- One of four uprights of a roller stand that stops cartons at a robot's pick point.
- It stands between a foot plate, whose top is 45 mm above the floor, and the underside of a 40 mm wide top tube at 490 mm.
- An M16 levelling spindle rises inside it from the foot plate, with a weld nut 24 mm across flats.
- Braces of 35 mm square steel tube meet it, along the stand and across it.
- Load: up to 1.2 kN downward when someone leans on a corner. Cartons of 21 kg run against a stop at 0.6 m/s, always along the stand.
- Indoors; hands and shoes touch it.
- 800 a year.

Steel box tube of 80 × 40 × 2 mm, sawn to 445 mm, fills the height between foot plate and top tube. At 800 a year a straight cut is the cheapest shape, and mild steel welds directly to the braces.

The 40 mm side matches the top tube, so the stand's flanks are flush. It leaves 36 mm inside, enough for the weld nut, which measures 28 mm over its corners. The 35 mm braces that run along the stand land on it with 2.5 mm to spare on each side for the weld.

The 80 mm side lies along the stand, where the cartons hit the stop. That way the section is three times as stiff as across.

Downward load hardly counts: 1.2 kN on 457 mm² is under 3 MPa. The sawn ends are broken by 0.3 mm by hand before welding and painting.

CAD program (CadQuery, mm):

```python
"""Leg. z = 0 is its lower end, on the foot plate, 45 mm above the floor."""

import cadquery as cq

LEG = (80, 40, 2)
LEG_Z = (45, 490)
EDGE_BREAK = 0.3  # cut edges that a hand meets are broken

w, h, wall = LEG
r = 1.5 * wall
length = LEG_Z[1] - LEG_Z[0]

bore = (
    cq.Workplane("XY")
    .box(w - 2 * wall, h - 2 * wall, length, centered=(True, True, False))
    .edges("|Z")
    .fillet(r - wall)
)

tube = (
    cq.Workplane("XY")
    .box(w, h, length, centered=(True, True, False))
    .edges("|Z")
    .fillet(r)
    .cut(bore)
)

result = tube.faces("<Z or >Z").edges().chamfer(EDGE_BREAK)
```
